The rear edge of a drone's top hatch needs something to latch into. Widths are from the centre plane, heights from the ground.

- The fuselage here is about 200 mm wide inside, and its crown reaches 387. The hatch covers the crown down to about 371; below that is fixed skin, to which the part can be bonded.
- Two spring bolts, 4 mm in diameter, slide aft into the part at ±50, height about 369. They reach 4 mm past its front face.
- Air lifts the hatch with up to 20 N on each bolt.
- Leads to the tail, and a screwdriver for the tail joint, pass underneath: keep everything below height 340 free.
- The hatch rim should rest on it.
- −20 to +45 °C, 80 a year.

Only the top of the section may be filled, so this is an arch and not a full ring. It follows the inside of the skin and stops at height 345, which makes it about 168 mm wide and 42 high. Its two feet, below the hatch's edge, are bonded to the fixed skin. The crown between them stays free and supports the closed hatch.

Birch plywood 4 mm thick gives the bolts their full reach. At 20 N on a 4 × 4 mm bearing face the pressure is about 1.3 MPa, which wood takes easily.

The rim is 17 mm deep. That leaves about 4 mm of wood above the bolt holes, on the side that takes the lift, and almost 9 mm below. They are 4.4 mm, so the bolts still find them when the hatch sits slightly off.

Laser cutting makes outline and holes together, so the holes stay true to the curve that locates the arch.

The model, in OpenSCAD:

```openscad
// Latch arch, drawn flat: x is the width from the centre plane, y the height from the ground, and z runs aft from the front face.
//
// In the table HULL and the latch's sizes, x runs aft from the drone's nose instead.

$fn = 96;

GLUE = 0.15;  // bond line
PLY = 4;
LENGTH = 1880;
NOSE_Z = 210;
NOSE_FLAT = 0.5;
HULL = [  // x, half width, bottom, top, fullness (2 is an ellipse)
    [-NOSE_FLAT, 0, NOSE_Z, NOSE_Z, 2],
    [4, 20, 190, 232, 2],
    [25, 49, 165, 267, 2.1],
    [100, 90, 131, 319, 2.15],
    [250, 121, 111, 368, 2.2],
    [450, 137, 106, 396, 2.3],
    [700, 141, 106, 402, 2.3],
    [950, 136, 117, 399, 2.3],
    [1150, 116, 152, 392, 2.25],
    [1350, 88, 203, 385, 2.2],
    [1600, 56, 262, 378, 2.1],
    [LENGTH, 35, 300, 370, 2]
];
HULL_WALL = 1;
HULL_IN = HULL_WALL + GLUE;
LATCH_X = 1243;  // handle's place
LATCH_Y = 50;
LATCH_KEEPER = 1256;  // x of the frame that the bolt enters
LATCH_SINK = 10;
LATCH_BOLT = 4;
FRAME_RIM = 18;
SPLINE_STEPS = 24;  // facets between two points of an oval

// Tangents of a smooth closed curve through the points p, relaxed from a first guess m; the one at p[0] stays.
function tangents(p, m, rounds = 40) =
    let (n = len(p))
    rounds == 0 ? m : tangents(p, [
        for (i = [0 : n - 1])
            let (before = (i + n - 1) % n, after = (i + 1) % n)
            i == 0 ? m[0] : (3 * (p[after] - p[before]) - m[before] - m[after]) / 4
    ], rounds - 1);

function spline(p) =
    let (
        n = len(p),
        start = (-11 * p[0] + 18 * p[1] - 9 * p[2] + 2 * p[3]) / 6,
        m = tangents(p, [for (i = [0 : n - 1]) i == 0 ? start : [0, 0]])
    )
    [for (i = [0 : n - 1], k = [0 : SPLINE_STEPS - 1])
        let (t = k / SPLINE_STEPS, j = (i + 1) % n)
        (1 + 2 * t) * pow(1 - t, 2) * p[i] + t * pow(1 - t, 2) * m[i]
            + t * t * (3 - 2 * t) * p[j] + t * t * (t - 1) * m[j]];

function step(rows, i) = rows[i + 1][0] - rows[i][0];
function rate(rows, i, j) = (rows[i + 1][j] - rows[i][j]) / step(rows, i);
function slope(rows, i, j) =
    i == 0 || i == len(rows) - 1 ? rate(rows, min(i, len(rows) - 2), j) :
    let (a = rate(rows, i - 1, j), b = rate(rows, i, j), p = step(rows, i - 1), q = step(rows, i))
    a * b > 0 ? 3 * (p + q) / ((2 * q + p) / a + (q + 2 * p) / b) : 0;

// The values between rows [key, value, ...], on smooth curves that never overshoot.
function blend(rows, at) =
    let (
        k = max([for (i = [0 : len(rows) - 2]) if (i == 0 || rows[i][0] <= at) i]),
        h = step(rows, k),
        t = (at - rows[k][0]) / h
    )
    [for (j = [1 : len(rows[0]) - 1])
        (1 + 2 * t) * pow(1 - t, 2) * rows[k][j] + t * pow(1 - t, 2) * h * slope(rows, k, j)
            + t * t * (3 - 2 * t) * rows[k + 1][j] + t * t * (t - 1) * h * slope(rows, k + 1, j)];

HULL_BY_ROOT = [for (r = HULL) [sqrt(r[0] + NOSE_FLAT), r[1], r[2], r[3], r[4]]];  // the nose is round where sizes follow the root of x

function hull_at(x) = blend(HULL_BY_ROOT, sqrt(max(x + NOSE_FLAT, 0)));

// The row [half width, bottom, top, fullness] of a surface that lies inset inside the hull.
function hull_row(x, inset) =
    let (near = [for (a = [-84 : 6 : 84]) [hull_at(x + inset * sin(a)), inset * cos(a)]])
    [
        min([for (n = near) n[0][0] - n[1]]),
        max([for (n = near) n[0][1] + n[1]]),
        min([for (n = near) n[0][2] - n[1]]),
        hull_at(x)[3]
    ];

function hull_z(x, y) =
    let (r = hull_at(x))
    (r[2] + r[1]) / 2 + (r[2] - r[1]) / 2 * pow(max(1 - pow(abs(y / r[0]), r[3]), 0), 1 / r[3]);

module oval(half, bottom, top, fullness) {
    polygon(spline([
        for (k = [0 : 23])
            let (
                c = cos(180 + 15 * k),
                s = sin(180 + 15 * k),
                reach = pow(pow(abs(c), fullness) + pow(abs(s), fullness), -1 / fullness)
            )
            [half * c * reach, (bottom + top) / 2 + (top - bottom) / 2 * s * reach]
    ]));
}

module frame_outline(x, thick = PLY, inset = HULL_IN) {
    a = hull_row(x, inset);
    b = hull_row(x + thick, inset);
    oval(min(a[0], b[0]), max(a[1], b[1]), min(a[2], b[2]), a[3]);
}

module latch_holes() {
    for (side = [-1, 1])
        translate([side * LATCH_Y, round(hull_z(LATCH_X, LATCH_Y)) - LATCH_SINK])
            circle(r = LATCH_BOLT / 2 + 0.2);
}

module window(wide, bottom, top) {
    translate([-wide / 2, bottom])
        square([wide, top - bottom]);
}

linear_extrude(height = PLY)
    difference() {
        frame_outline(LATCH_KEEPER);
        frame_outline(LATCH_KEEPER, inset = FRAME_RIM);
        window(300, 100, 345);
        latch_holes();
    }
```
